Two stations of our grinder, one for centring and one for spin-drying, hold a wafer by its middle on a turning vacuum chuck. The same chuck must do for both, which makes 60 a year.

The wafer is 300 across and may be only 50 µm thick. It lies directly on the chuck under 0.08 MPa of suction, and spins at up to 3,000 rpm while wet. Nothing hard or metallic may touch it.

With the wafer's underside as z = 0: the steel shaft is 31.75 in diameter up to z = -26, then 29.96 up to its end at z = -15, with an O-ring at -20 and an 8 mm vacuum bore. On the spin station a fixed standpipe, 45 outside, surrounds the shaft and ends at z = -42. Water must not get into it.

A thin wafer bends into every opening under it, so the openings set the design. The 8 mm bore, left open, would stress it by 0.75 x 0.08 x 4² / 0.05² = 384 MPa. I narrow it to 4.2 at the face, which gives 106. The grooves are 2.5 wide and 1 deep, at 100 MPa: four rings, joined by spokes.

PEEK is clean, wears slowly and doesn't scratch silicon. The chuck is turned from rod, with the grooves milled afterwards. It is 120 across, and the underside tapers from there to the hub to save weight at speed.

Screws in the face would leak and mark the wafer, so three M4 screws enter the hub from the side, with their heads sunk. The hub is 52 wide and ends 3 above the standpipe, which it covers like an umbrella.

The part in FreeCAD (millimetres):

```python
"""Station chuck."""

import FreeCAD as App
import Part
from FreeCAD import Vector

WORK_Z = 220  # height of the chuck's face over the machine's deck; taken off again below, so that z = 0 is the wafer's underside
RIGHT = Vector(1, 0, 0)
UP = Vector(0, 0, 1)
CLEAR = {3: 3.4, 4: 4.5, 5: 5.5, 6: 6.6, 8: 9, 10: 11, 12: 13.5, 16: 17.5}
HEAD = {3: 5.5, 4: 7, 5: 8.5, 6: 10, 8: 13, 10: 16, 12: 18, 16: 24}


def row(count, pitch, middle=0):
    return [middle + (k - (count - 1) / 2) * pitch for k in range(count)]


def disc(d, z0, z1, at):
    return Part.makeCylinder(d / 2, z1 - z0, Vector(0, 0, z0)).transformed(at.toMatrix())


def turned(points):
    """Revolves corners (diameter, z) about z."""
    corners = [Vector(d / 2, 0, z) for d, z in points]
    section = Part.Face(Part.makePolygon(corners + corners[:1]))
    return section.revolve(Vector(0, 0, 0), UP, 360)


def sleeve(outer, inner, z0, z1):
    return turned([(inner, z0), (outer, z0), (outer, z1), (inner, z1)])


def holes(d, length, seats, sunk):
    """Clearance holes for a set of screws, counterbored over the heads by sunk."""
    shanks = [disc(CLEAR[d], -length, 0, seat) for seat in seats]
    heads = [disc(HEAD[d] + (1 if d < 8 else 2), 0, sunk, seat) for seat in seats]
    return shanks + heads


SPOKE_ANGLES = (45, 135, 225, 315)


def vacuum_grooves(z0, z1, rings, widths):
    """Ring grooves, and spokes that join them from the centre outward."""
    grooves = [sleeve(d + widths[0], d - widths[0], z0, z1) for d in rings]
    spoke = Part.makeBox(rings[-1] / 2, widths[1], z1 - z0, Vector(0, -widths[1] / 2, z0))
    return grooves + [spoke.rotated(Vector(0, 0, 0), UP, a) for a in SPOKE_ANGLES]


STATION_SHAFT_D = 31.75
STATION_NOSE = (30, WORK_Z - 25, WORK_Z - 15)
STATION_RINGS = row(4, 24, 70)
STATION_GROOVES, STATION_PORT, STATION_HUB = (2.5, 2.5), (4.2, -2.5), (52, -39)  # widths; diameter and depth of the port and of the hub
SMALL_CHUCK_SEAT = App.Placement(Vector(20, 0, -32), App.Rotation(UP, RIGHT))
SMALL_CHUCK_SEATS = [App.Placement(Vector(0, 0, 0), App.Rotation(UP, a)) * SMALL_CHUCK_SEAT for a in range(0, 360, 120)]

skirt, nose = STATION_SHAFT_D + 0.1, STATION_NOSE[0]
foot, floor = [z - WORK_Z for z in STATION_NOSE[1:]]

chuck = turned([(8, floor), (nose, floor), (nose, foot + 2.5), (skirt, foot), (skirt, STATION_HUB[1]), STATION_HUB,
                (STATION_HUB[0], foot), (120, -8), (120, -0.5), (119, 0),
                (STATION_PORT[0], 0), STATION_PORT, (8, STATION_PORT[1])])
for cutter in vacuum_grooves(-1, 0, STATION_RINGS, STATION_GROOVES) + holes(4, 10, SMALL_CHUCK_SEATS, 8):
    chuck = chuck.cut(cutter)

result = chuck.removeSplitter()
Part.show(result)
```
